This is the inner skin of a drone station's right cover, 5,000 a year, out in sun and rain; u runs from the hinge axis to the roof, w to the seam, y along the hinge. It nests in a 3 mm shell with inner faces at w -16 and, at the seam (w 266), u 345 and y ±288.5; hinge arms, with knuckles of 12 mm radius on the axis, bear at w -3, with 4.2 mm screws 11 mm either side of y -222 (u 27, 47, 128) and y 222 (u 27, 47), three more such screws hold it to the shell (u 160, y ±200, and u 128, y 233), and skin and shell together carry 39 N m from the first arm to the second. Each end wall carries a wing panel outside and a bumper inside, on three 3.5 mm screws (u 214, w 141; u 224, w 228; u 238, w 242). Shut, it clears a landing pad's deck at u 194, whose edge is bevelled from w 17.5 outward, and whose trough goes down to u 148 (y ±50, widening to ±122 at the deck), the pad's guide ramps (from w 46, up to u 251), rotor hubs up to u 313 (w 120, y ±180) and an air outlet at w 14 (u -17 to 83, y -68 to 72), presses aside by 1.2 mm a rubber lip on the pad's rim (w 14), passes an 8 mm harness at y 152, and squeezes by 2 to 3 mm a seal lip that reaches 18.4 mm past the seam.

The torque has to cross from one hinge to the other, and a loose liner would leave the shell an open tray. Along the seam the liner therefore lies only 0.1 mm from the shell, for a glue line, and the two become a closed box.

It is one ASA moulding, 2.5 mm thick, which stands sun and rain.

- The rebate at the seam is 16 mm deep, so the 18.4 mm lip is pressed 2.4 mm.
- The roof stands 17 mm inside the cover's outer face. At w 120 that is u 327, 14 mm above the hubs.
- The step over the deck stands at u 197 from w 24 on, 3 mm clear. Below that it leans in by 14° and presses the rim's lip aside, and at the deck's edge (w 17.5) it is at u 195.4, which leaves only 1.4 mm. In the middle its nose enters the trough, over 2 mm clear.
- In front of the air outlet a pocket drops 10 mm below the floor, to y ±72, to give the air room.
- The harness has a 28 x 11 mm slot.

Screw holes in the end walls lie across the mould's draw, so they are drilled afterwards.

The part in CadQuery (millimetres):

```python
"""Gauge liner."""

import math
import cadquery as cq

WALL = 3  # panels, pad and cover shells
THIN = 2.5  # liners, door, hatches, grilles
GAP = 0.3  # between two mouldings
DRAFT, PIN_DRAFT = 1, 0.55
SHUT = 3  # draft where steel shuts on steel
CLEAR = 4.6
SMALL_CLEAR = 3.9
COVER_LEAD = (152, 145)
DECK = 311
TROUGH_Z, TROUGH_Y, TROUGH_MOUTH = 265, 50, 122
HINGE_X = 266
HINGE_Y = 222
ROOF_U, SEAM_W, COVER_FLOOR, COVER_Y = 348, HINGE_X, -19, 291.5
ROOF_DRAFT, END_DRAFT, COVER_EDGE = 1.5, 0.75, 7
BEVEL_Y, BEVEL_SLOPE = 255, 42
CORNER_AT, CORNER_HEADING, CORNER_SLOPE = (342, 289, 48), 64, 43
ROOT_U = -10
LINER_EDGE = [(244, SEAM_W), (181, 203, 4), (175, 59), (156, 47), (-6.5, 48.5)]
LINER_FLOOR, LINER_SUMP, LINER_END, LINER_ROOF = -3, -13, 23, 17
LINER_ROUND, LINER_COVE, LINER_CORNER, RISER_LEAN = 5, 3, 12, 14
SUMP_U, POCKET_U, POCKET_R, POCKET_Y = 17, 68, 12, 72  # the pocket faces a vent
STEP_U, STEP_KNEE, STEP_W, STEP_NOSE_U, SHELF_U = 197, 24, 35, 157, 232
STEP_LINE = [(213, STEP_W, 25), (252, 60, 12)]  # the tops of step and shelf from the middle outward: y, w, radius
SHELF_LINE = [(86, 68, 20), (108, 62, 20), (145, 62, 30), (200, 80, 30)]
LEDGE_U, LEDGE_W, LEDGE_Y, LEDGE_SLOPES = 250, 92, 212, (18, 40)
REBATE = 16
LINER_GATE = 222
GATE_L = 8
GATE_T = 3.5
LINER_SCREWS = [(160, -200), (160, 200)]
WING_SCREW, BUMPER_SCREW, BUMPER_SCREW_DOWN = (214, -125), 10, 13
HARNESS_SLOT = (51, COVER_LEAD[0], 28, 11)  # u, y, length, width
BUMPER_AT = (222, -22)
ARM_SCREWS = [(u, y) for u in (27, 47, 128) for y in (-11, 11)]  # the idle arm takes the first four
GLUE_PLAY = 0.1


def sin(degrees):
    return math.sin(math.radians(degrees))


def cos(degrees):
    return math.cos(math.radians(degrees))


def tan(degrees):
    return math.tan(math.radians(degrees))


def outline(profile, points):
    """A closed wire on a workplane through corners (a, b) or (a, b, radius)."""
    spots = [cq.Vector(p[0], p[1], 0) for p in points]
    for k, (point, p) in enumerate(zip(points, spots)):
        r = point[2] if len(point) > 2 else 0
        a, b = (spots[k - 1] - p).normalized(), (spots[(k + 1) % len(spots)] - p).normalized()
        half = math.degrees(a.getAngle(b)) / 2
        start = p + a * (r / tan(half)) if r else p
        profile = profile.lineTo(start.x, start.y) if k else profile.moveTo(start.x, start.y)
        if r:
            middle, end = p + (a + b).normalized() * (r / sin(half) - r), p + b * (r / tan(half))
            profile = profile.threePointArc((middle.x, middle.y), (end.x, end.y))
    return profile.close()


def both_sides(half):
    """Corners, followed by their mirror images across a = 0."""
    return [*half, *((-p[0], *p[1:]) for p in half[::-1] if p[0])]


def drafted(length, width, r, x, root, tip, draft):
    """A rounded rectangle extruded downward from root to tip, narrowing on its way by the draft."""
    a, b = length / 2, width / 2
    top = cq.Workplane(cq.Plane((x, 0, root), (1, 0, 0), (0, 0, -1)))
    return outline(top, [(-a, -b, r), (a, -b, r), (a, b, r), (-a, b, r)]).extrude(root - tip, taper=draft)


def facet(point, heading, rise):
    """A flat face through a point, whose outward normal has that heading from +X and that rise above level."""
    return cq.Vector(point), cq.Vector(cos(heading) * cos(rise), sin(heading) * cos(rise), sin(rise))


def paired(*faces):
    """The faces and their mirror images."""
    flip = lambda v: cq.Vector(v.x, -v.y, v.z)
    return [*faces, *((flip(point), flip(normal)) for point, normal in faces)]


def crystal(faces, grow=0):
    """The convex solid behind all the faces, each moved outward by grow."""
    solid = cq.Workplane("XY").box(1200, 1200, 1200)
    for point, normal in faces:
        plane = cq.Plane(origin=point + normal * grow, normal=normal)
        solid = solid.cut(cq.Workplane(plane).rect(4000, 4000).extrude(4000))
    return solid


def creases(solid, hollow):
    """Its sharp edges: the inside corners, or the outside ones."""
    sides, edges = {}, []
    for face in solid.Faces():
        for edge in face.Edges():
            normals = sides.setdefault(edge.hashCode(), (edge, []))[1]
            normals.append(face.normalAt(edge.positionAt(0.5)))
    for edge, (a, *others) in sides.values():
        if others and a.getAngle(others[0]) > math.radians(5):
            if solid.isInside(edge.positionAt(0.5) + (a - others[0]).normalized() * 0.05) == hollow:
                edges.append(edge)
    return edges


def blended(solid, inside, outside, within):
    """The solid with its inside corners rounded and then its outside ones, as far as they lie within a region."""
    for hollow, r in ((True, inside), (False, outside)):
        edges = [edge for edge in creases(solid, hollow) if within(edge.positionAt(0.5))]
        solid = solid.fillet(r, edges) if edges else solid
    return solid


END = cq.Plane((0, COVER_Y, SEAM_W), (1, 0, 0), (0, -cos(END_DRAFT), sin(END_DRAFT)))  # outside of the +Y end wall at the seam; z points in
ROOF = cq.Plane((ROOF_U - SEAM_W * tan(ROOF_DRAFT), 0, 0), (0, 1, 0), (cos(ROOF_DRAFT), 0, -sin(ROOF_DRAFT)))  # outside of the roof; z points out
BUMPER = cq.Location((*BUMPER_AT, 0), (0, 0, 1), 45)  # on the bevel of the wing, as seen from END
NESTED = WALL + GAP + THIN  # from the outside of a shell to the inside of its liner
BONDED = WALL + GLUE_PLAY + THIN  # the same along the seam, where acrylic glue closes the two into a box that the drive at one hinge can't twist
TROUGH_SLOPE = math.degrees(math.atan2(DECK - TROUGH_Z, TROUGH_MOUTH - TROUGH_Y))
WING_SCREWS = [WING_SCREW] + [(BUMPER * cq.Location((a, -BUMPER_SCREW_DOWN, 0))).toTuple()[0][:2] for a in (-BUMPER_SCREW, BUMPER_SCREW)]


def cover_faces():
    return [facet((0, 0, COVER_FLOOR), 0, -90), facet(ROOF.origin, 0, -ROOF_DRAFT),
            *paired(facet(END.origin, 90, -END_DRAFT), facet((0, BEVEL_Y, COVER_FLOOR), 90, -BEVEL_SLOPE), facet(CORNER_AT, CORNER_HEADING, -CORNER_SLOPE))]


def cover_skin(inset=0):
    """The cover's outside, or a face that far within it, running on past the seam and the hinge."""
    solid = crystal(cover_faces() + [facet((0, 0, SEAM_W + 60), 0, 90), facet((-80, 0, 0), 180, 0)], -inset)
    box = solid.val().BoundingBox()
    return solid.edges().filter(lambda e: e.Center().x > box.xmin + 1 and e.Center().z < box.zmax - 1).fillet(COVER_EDGE - inset)


def beyond_edge(edge, root):
    """All that lies above a side outline of the cover, and behind its hinge edge."""
    low = (root - 20 * tan(SHUT), COVER_FLOOR - 20)
    corners = [(500, SEAM_W), *edge, (root, COVER_FLOOR), (low[0], low[1] - 60), (-200, low[1] - 60), (-200, 420), (500, 420)]
    return outline(cq.Workplane("XZ"), corners).extrude(400, both=True)


def terrace(line, grow):
    """All that lies above the top of a step."""
    profile = outline(cq.Workplane("YZ", origin=(-80, 0, 0)), both_sides([*line, (400, line[-1][1]), (400, 400)]))
    if grow:
        profile = profile.offset2D(grow, "intersection")
    return profile.extrude(480)


def liner_room(grow=0):
    """The inside of a liner: a tray with its pocket, a step and a shelf that close on the pad, and the rebate at the seam."""
    floor = lambda w: facet((0, 0, w), 0, -90)
    riser = lambda u, w, lean=RISER_LEAN: facet((u, 0, w), 0, -lean)
    inside = [(point - normal * NESTED, normal) for point, normal in cover_faces()[1:]]
    free = [facet((0, 0, SEAM_W + 40), 0, 90), facet((-60, 0, 0), 180, 0)]
    ends = paired(facet(END.toWorldCoords((0, 0, LINER_END)), 90, -END_DRAFT))
    roof = facet(ROOF.toWorldCoords((0, 0, -LINER_ROOF)), 0, -ROOF_DRAFT)
    nose = crystal([*nose_faces(), facet((0, 0, STEP_W), 0, 90), facet((STEP_U + 20, 0, 0), 0, 0), floor(-30)], -grow)
    tray = crystal([floor(LINER_FLOOR), riser(STEP_U, STEP_KNEE, DRAFT), riser(STEP_U, STEP_KNEE), *inside, *free], grow).cut(nose)
    sump = crystal([floor(LINER_SUMP), riser(SUMP_U, LINER_SUMP, DRAFT), *inside, *free], grow)
    pocket = drafted(POCKET_U + 30 + 2 * grow, 2 * (POCKET_Y + grow), POCKET_R + grow, (POCKET_U - 30) / 2, LINER_SUMP + 20, LINER_SUMP - grow, 3)
    step = crystal([riser(SHELF_U, STEP_W), *ends, *free], grow).intersect(terrace(STEP_LINE, grow))
    end_w, cabin = SHELF_LINE[-1][1], crystal([roof, *ends, *free], grow)
    cabin = cabin.edges().filter(lambda e: e.Center().x > 0 and e.BoundingBox().zlen > SEAM_W).fillet(LINER_CORNER + grow)
    ledge = crystal([facet((LEDGE_U, 0, end_w), 180, 90 - LEDGE_SLOPES[0]), facet((0, LEDGE_Y, end_w), -90, 90 - LEDGE_SLOPES[1]), facet((0, 0, LEDGE_W), 0, 90), floor(STEP_W), facet((LEDGE_U - 4, 0, 0), 180, 0)], -grow)
    shelf = cabin.intersect(terrace(SHELF_LINE, grow)).cut(ledge).cut(ledge.mirror("XZ"))
    room = tray.union(sump.add(pocket).add(step).add(shelf)).solids().val()
    room = blended(room, LINER_ROUND - grow, LINER_COVE + grow, lambda p: p.x > -55 and p.z < SEAM_W + 35)
    rebate = crystal([floor(SEAM_W - REBATE), *free], grow).intersect(cover_skin(BONDED - grow))
    return cq.Workplane(obj=room).union(rebate)


def nose_faces():
    """The step's nose, which enters the pad's trough."""
    return [facet((STEP_NOSE_U, 0, STEP_W), 180, RISER_LEAN), *paired(facet((STEP_NOSE_U, TROUGH_Y - 2, STEP_W), 180 - TROUGH_SLOPE, RISER_LEAN))]


def gate_stub(x, root, tip):
    grow = (root - tip) * tan(PIN_DRAFT)
    return drafted(GATE_T + 2 * grow, GATE_L + 2 * grow, 1.2 + grow, x, root, tip, PIN_DRAFT)


def liner_screws():
    """Beside the idle hinge one screw stands where the other hinge has the end of its arm."""
    return LINER_SCREWS + [(ARM_SCREWS[-1][0], HINGE_Y + ARM_SCREWS[-1][1])]


def make_liner_moulding():
    arms = [(u, side * HINGE_Y + y) for side, screws in ((-1, ARM_SCREWS), (1, ARM_SCREWS[:4])) for u, y in screws]
    u, y, length, width = HARNESS_SLOT
    holes = cq.Workplane("XY", origin=(0, 0, LINER_FLOOR)).pushPoints(arms + liner_screws()).circle(CLEAR / 2).extrude(-THIN - 1)
    slot = cq.Workplane("XY", origin=(u, y, LINER_FLOOR)).slot2D(length, width).extrude(-THIN)
    return (
        liner_room(THIN)
        .cut(liner_room())
        .cut(beyond_edge(LINER_EDGE, ROOT_U))
        .union(gate_stub(LINER_GATE, STEP_W - 1, LINER_SUMP - THIN))
        .cut(holes)
        .cut(slot)
    )


def make_gauge_liner():
    """The moulding, drilled from behind for the screws of wing panels and bumpers."""
    screws = cq.Workplane(END).workplane(offset=LINER_END - THIN - 1).pushPoints(WING_SCREWS).circle(SMALL_CLEAR / 2).extrude(THIN + 2)
    return make_liner_moulding().cut(screws).cut(screws.mirror("XZ"))


result = make_gauge_liner()
```
